A long M20 bolt of class 12.9 clamps a machine slide against a wall. Its head has to sit far behind the slide, where a setter can reach it, and a spacer must carry the head's force forward.

The slide's back has a hole of 22 for the bolt. Measured from that back, the bolt's washer begins at 209. The washer is 21 inside, 37 outside and 3 thick. The bolt runs straight through the spacer and turns in it.

Tightened, the bolt pulls with 175 kN. The setter slackens it by half a turn at each change of spring size, then tightens it again.

A slot 44 wide in the plate behind is the way in and out for repairs. The air is oily. One is needed for each machine, 40 a year.

This is a column under pure compression, so tube is the natural stock. A length of S355 precision tube, 38 outside and 22 inside, needs only its ends faced to 209.

The end faces decide the section. With chamfers of 0.5, the washer bears on a ring from 23 to 37: 175 000/660 mm² = 265 N/mm², against a yield of 355. The body between carries 232. A thinner wall would bring the ends too near yield, and they are tightened again and again.

The bore leaves the bolt 1 a side, so it turns freely even if the sleeve sits slightly off centre. The outside passes the slot with 3 a side.

Both ends are faced square, because a tilted face would bend the bolt. Blackening keeps rust off in the oily air.

The part in FreeCAD (millimetres):

```python
"""Lower clamp sleeve. z = 0 is the wall's front face, 75 before the slide's back: the sleeve runs from the slide at z = -75 back to the washer at z = -284."""

import FreeCAD as App
import Part
from FreeCAD import Vector

WALL_T = 50
LIFT_FLANGE = (100, 25)
LIFT_CLAMP = (72, 48, 14)
CLAMP_BOLT_L = 300
CLAMP_WASHER = (21, 37, 3)
CLAMP_SLEEVE = (22, 38)
CLAMP_HEAD_Z = LIFT_CLAMP[2] - 1 - CLAMP_BOLT_L

LIFT_BACK = -WALL_T - LIFT_FLANGE[1]

foot = LIFT_BACK
start = CLAMP_HEAD_Z + CLAMP_WASHER[2]
edge = 0.5

base = Vector(0, 0, start)
sleeve = Part.makeCylinder(CLAMP_SLEEVE[1] / 2, foot - start, base)
sleeve = sleeve.cut(Part.makeCylinder(CLAMP_SLEEVE[0] / 2, foot - start, base))
sleeve = sleeve.makeChamfer(edge, [e for e in sleeve.Edges if isinstance(e.Curve, Part.Circle)])

result = sleeve
Part.show(result)
```
